Design the finger of a brick clamp. Ten hang from each of two beams at 120 mm pitch, on the beam's outer face, and each presses one brick through a pad on its inner face.

Heights from the fingertip:
- beam: four M8 threads on a 30 mm square centred at 216; the face spans 189 to 249 on one beam and 187.5 to 252.5 on the other;
- pad: a steel-backed block 76 wide and 95 high, starting at 0, with four M6 threads on 38 × 57 centred at 47.5;
- brick force: centred at 32.5, pushing the finger away from the beam.

Force: 188 N at every full row, 470 N when a single brick is gripped, 1,154 N in a rare fault, without lasting bend.

Laid bricks stand close outside, so at most 14 mm is free there and nothing may catch. Keep it light: we need 240 a year.

The force acts 168.5 mm below the lower M8 screws, and the weakest section runs through their two countersinks. In a 70 × 6 flat about 280 mm³ of modulus is left there on the pulled face. A single brick makes 470 × 168.5 / 280 = 283 MPa, which mild steel would not stand. The fault makes about 700 MPa, and some 810 on the pressed face.

Spring steel bought hardened to 44 HRC yields at about 1,250 MPa, so 6 mm is enough, and no later quench can bow the finger. It is sawn to 242 mm from round-edged flat and drilled with carbide.

All eight screws are countersunk from the outside, so the outer face stays flush towards the laid bricks and the pad can be changed from there. A full row bends the finger by about 1 mm, which helps unequal bricks to share the grip.

The model, in build123d:

```python
"""Finger, lying on its inner face: heights from the fingertip run along Y."""

from build123d import *

CLEAR = {3: 3.4, 4: 4.5, 5: 5.5, 6: 6.6, 8: 9, 10: 11}  # clearance holes, ISO 273 medium
SINK_HEAD = 2.24  # head of an ISO 10642 screw, in diameters
FINGER_W, FINGER_H, FINGER_T, FINGER_R = 70, 242, 6, 1.5
FINGER_SCREW, FINGER_SCREW_Z, FINGER_SCREW_SQUARE = 8, 216, 30
PAD_H = 95
PAD_SCREW, PAD_SCREW_X, PAD_SCREW_Z = 6, 38, 57
SIDES = (-1, 1)


def grid(across, along, x=0, y=0):
    """The four corners of a hole pattern."""
    return [(x + i * across / 2, y + j * along / 2) for i in SIDES for j in SIDES]


FINGER_HOLES = grid(FINGER_SCREW_SQUARE, FINGER_SCREW_SQUARE, y=FINGER_SCREW_Z)
PAD_HOLES = grid(PAD_SCREW_X, PAD_SCREW_Z, y=PAD_H / 2)

with BuildPart() as finger:
    Box(FINGER_W, FINGER_H, FINGER_T, align=(Align.CENTER, Align.MIN, Align.MIN))
    fillet(finger.edges().filter_by(Axis.Y), FINGER_R)  # a round-edged spring flat
    for screw, holes in ((FINGER_SCREW, FINGER_HOLES), (PAD_SCREW, PAD_HOLES)):
        with Locations(*[(x, y, FINGER_T) for x, y in holes]):
            CounterSinkHole(CLEAR[screw] / 2, SINK_HEAD * screw / 2, counter_sink_angle=90)

result = finger.part
```
